When a stove's ash pan is pulled out 120 mm, its heavy front wants to tip it, and a pair of these stops that, one on each side. The pan is 195 mm long and 384 wide and slides on the floor of a steel housing 387 mm wide inside. Its upright rims are 1.5 mm thick. Heights are from the rim's top, lengths from the housing's front plane, where the closed pan begins. A frame 1.5 mm thick closes the front above the rim, the stove's base is 37 mm up, and the housing's rear wall is 223 mm back. The pan must stay within 1 degree of level. Full of ash, its rear end lifts with about 25 N on each side. That makes 4,000 a year.

A ledge just over the rim holds the pan's tail down and needs no rollers to clog with ash. The rail is an angle of 1.5 mm DC01 steel, laser cut and folded, with a 16 mm upright leg to spot weld to the housing wall and a 14 mm leg reaching in over the rim.

It is set 1 mm above the rim. With the pan 120 mm out, 75 mm is still inside, so the tail can rise 1 mm in 75, or 0.8 degrees. A rim 1.5 mm thick with 1.5 mm of side play cannot slip past 14 mm of ledge.

The rail is 200 mm long. Starting behind the front frame, it covers the pan's tail from fully home to the last of its travel. The plain angle has no hand, so the same piece fits both sides. Paint goes on after welding.

The part in CadQuery (millimetres):

```python
"""Pan rail.

x = 0 is the face on the housing wall, y = 0 the middle of the rail's length,
101.5 mm behind the housing's front plane, and z = 0 the ledge's underside,
1 mm above the pan's rim.
"""

import cadquery as cq

SHEET = 1.5
BEND_R = 1.5
RAIL_L = 200
RAIL_W = 14
RAIL_H = 16

rail = (
    cq.Workplane("XZ")
    .polyline(
        [
            (-RAIL_W, 0),
            (0, 0),
            (0, RAIL_H),
            (-SHEET, RAIL_H),
            (-SHEET, SHEET),
            (-RAIL_W, SHEET),
        ]
    )
    .close()
    .extrude(RAIL_L / 2, both=True)
    # inside and outside of the bend
    .edges(cq.selectors.NearestToPointSelector((-SHEET, 0, SHEET)))
    .fillet(BEND_R)
    .edges(cq.selectors.NearestToPointSelector((0, 0, 0)))
    .fillet(BEND_R + SHEET)
)

result = rail
```
